Please design the tube a stunt scooter rider holds. Its datum is the middle of the tube, where it sits on the upright.

The upright's end is about 35 mm wide along the bar and is cut for a tube curving upwards at 110 mm radius. On each side a brace reaches 62 mm out; it fits a 22.2 mm tube that rises 18 degrees from level once clear of the middle. Each end takes a 150 mm grip made for 22.2 mm, on a straight run that is close to level. Soft plugs, 19.6 mm thick with barbs to 20.4 mm, push into the ends and want about 1 mm of squeeze. Their heads add 7 mm each, and the whole may not exceed 600 mm.

Loads: 250 N in any direction on the middle of either grip. 20,000 a year, outdoors.

Grips and braces settle the outside at 22.2 mm. A 1.5 mm wall leaves a 19.2 mm bore, which squeezes the plugs' barbs by 1.2 mm. With 250 N at mid-grip, 167 mm from the upright's side, the bare tube has 88 MPa (41,750 N mm / 473 mm³). S355 steel carries that four times over and welds easily.

The tube is bent on a CNC bender. The middle bend has to be 110 mm in radius, and I use the same radius at both shoulders so that one tool makes all three.

From the middle the tube rises at 18 degrees to shoulders 92 mm out, then flattens to 2 degrees. The shoulder bends end about 107 mm out. With the tips at 258 mm, that leaves just over 150 mm straight for each grip. Over the plugs' heads the bar is about 531 mm wide.

The part in CadQuery (millimetres):

```python
"""Crossbar."""

from math import cos, radians, sin, tan
import cadquery as cq

BAR_HALF = 258
SHOULDER_Y = 92
BAR_ANGLE, BAR_SWEEP, BAR_BEND_R = 18, 2, 110
BAR_D, BAR_WALL = 22.2, 1.5  # standard grip seat
ELBOW = BAR_BEND_R * tan(radians(BAR_ANGLE / 2))
DIP_Z = -ELBOW * tan(radians(BAR_ANGLE))
SHOULDER_Z = DIP_Z + SHOULDER_Y * tan(radians(BAR_ANGLE))
BAR_RISE = SHOULDER_Z + (BAR_HALF - SHOULDER_Y) * tan(radians(BAR_SWEEP))
BAR_TIP = cq.Location((0, -BAR_HALF, BAR_RISE), (90 - BAR_SWEEP, 0, 0))

# Ends of the bends, as (y, z) on the +Y half
angle, sweep = radians(BAR_ANGLE), radians(BAR_SWEEP)
setback = BAR_BEND_R * tan((angle - sweep) / 2)
dip_y, dip_z = BAR_BEND_R * sin(angle), BAR_BEND_R * (1 - cos(angle))
inner_y, inner_z = SHOULDER_Y - setback * cos(angle), SHOULDER_Z - setback * sin(angle)
outer_y, outer_z = SHOULDER_Y + setback * cos(sweep), SHOULDER_Z + setback * sin(sweep)

path = (
    cq.Workplane("YZ")
    .moveTo(-BAR_HALF, BAR_RISE)
    .lineTo(-outer_y, outer_z)
    .tangentArcPoint((-inner_y, inner_z), relative=False)
    .lineTo(-dip_y, dip_z)
    .tangentArcPoint((dip_y, dip_z), relative=False)
    .lineTo(inner_y, inner_z)
    .tangentArcPoint((outer_y, outer_z), relative=False)
    .lineTo(BAR_HALF, BAR_RISE)
    .wire()
)

result = (
    cq.Workplane(cq.Plane(BAR_TIP))
    .circle(BAR_D / 2)
    .circle(BAR_D / 2 - BAR_WALL)
    .sweep(path)
)
```
